- **Purpose:** holds the bridge of a gantry down on its portals. Four are used at each end.
- **Datum:** the bridge's vertical side face at its lower edge; x along the face, y outward.
- **Bridge side:** flat steel face, permanently joined; in places its lower edge is rounded to 9 mm.
- **Portal side:** a flat pad level with the bridge's underside. It has M12 threads, 12 mm deep, at x = ±42, y = 28.
- **Room:** the pad ends at y = 50 at the tightest place. Screw heads and 24 mm washers must clear the bridge's face.
- **Load:** in a hard stop of the carriage, the bridge tries to lift, and one screw holds the lug down with up to 12 kN.
- **Surroundings:** indoors, dry, dusty.
- **Quantity:** 240 a year.

The lug is a short cantilever: 12 kN acts 28 mm from the weld. I count half the lug's width, 65 mm, as working for one screw. In 15 mm plate the stress is 12,000 × 28 / (65 × 15² / 6) = 138 MPa, which S235 carries. A 10 mm plate would reach 310 MPa and yield.

The outline is a plain rectangle, 130 × 48 mm, with 3 mm corners. It leaves 23 mm beyond each hole centre along the face and 20 mm outward. At 28 mm from the face, a 24 mm washer keeps 16 mm free for the weld.

Both holes are 13.5 mm, so the bridge can be shifted a little to find all its threads. Flat plate with two holes suits laser cutting: there is nothing to bend or machine, and the lug is painted with the welded bridge.

The model, in CadQuery:

```python
"""Bridge lug."""

import cadquery as cq


def row(count, pitch, middle=0):
    return [middle + (k - (count - 1) / 2) * pitch for k in range(count)]


CLEAR = {4: 4.5, 5: 5.5, 6: 6.6, 8: 9, 10: 11, 12: 13.5}
LUG_L = 130
LUG_W = 48
LUG_T = 15
LUG_BOLTS = [(x, 28) for x in row(2, 84)]


lug = (
    cq.Workplane("XY")
    .box(LUG_L, LUG_W, LUG_T, centered=(True, False, False))
    .edges("|Z")
    .fillet(3)
)
bolts = (
    cq.Workplane("XY")
    .pushPoints(LUG_BOLTS)
    .circle(CLEAR[12] / 2)
    .extrude(LUG_T)
)

result = lug.cut(bolts)
```
